A roll-carrying robot has a tongue that sticks out forward between two open fork slots. Two upright walls give the tongue its strength; this is one of them. y is measured from the robot's middle, forward negative, and z from the floor.

- Outer face 160 mm from the centreline; it stands on the floor plate at z = 47.
- From y = -785 to -147 it carries a plate whose underside is at z = 160.
- From y = -137 to 270 it carries the mast's seat, underside at z = 190.
- A cross wall stands at y = -147 to -137 and may be cut out. Another closes the end at y = 270.
- A 1,000 kg roll, centred at y = -542, is shared by the two walls. Nothing supports the tongue ahead of y = -147.
- Forks pass 32 mm outside the outer face.
- 120 a year, for a welded chassis.

The tongue is a cantilever, so the main choice is to let the wall run through the cross wall in one piece. The bending then never has to pass a butt weld at the root.

It is a flat laser-cut plate of S235, 1,055 mm long and 12 mm thick. It is 113 mm high along the tongue and steps up to 143 mm at y = -137, just behind the cross wall, to meet the mast's seat.

Half the roll acts 395 mm ahead of the root. Taken by the wall alone, without help from the plates above and below, that gives 4.9 kN × 395 mm / (12 × 113² / 6) = 76 MPa, about a third of the steel's yield strength. A flat plate also leaves the fork's 32 mm of room untouched.

The model, in build123d:

```python
"""Tongue wall. x = 0 is the middle of its thickness, 154 mm from the robot's centreline; y runs from the robot's middle and z from the floor."""

from build123d import *

BODY_L = 1570
BELLY_Z, BELLY_T = 35, 12  # ground clearance and plate
PAN = BELLY_Z + BELLY_T
WALL_T = 10
SLOT_END = -147
TONGUE_WALL_T = 12
TONGUE_Z = 160
MAST_SEAT_Z = 190
CROSS_Y = 270


def rect(x0, x1, y0, y1, radius=0, mode=Mode.ADD):
    with Locations(((x0 + x1) / 2, (y0 + y1) / 2)):
        if radius:
            RectangleRounded(abs(x1 - x0), abs(y1 - y0), radius, mode=mode)
        else:
            Rectangle(abs(x1 - x0), abs(y1 - y0), mode=mode)


with BuildPart() as wall:
    with BuildSketch(Plane.YZ):
        rect(-BODY_L / 2, CROSS_Y, PAN, TONGUE_Z)
        rect(SLOT_END + WALL_T, CROSS_Y, PAN, MAST_SEAT_Z)
    extrude(amount=TONGUE_WALL_T / 2, both=True)

result = wall.part
```
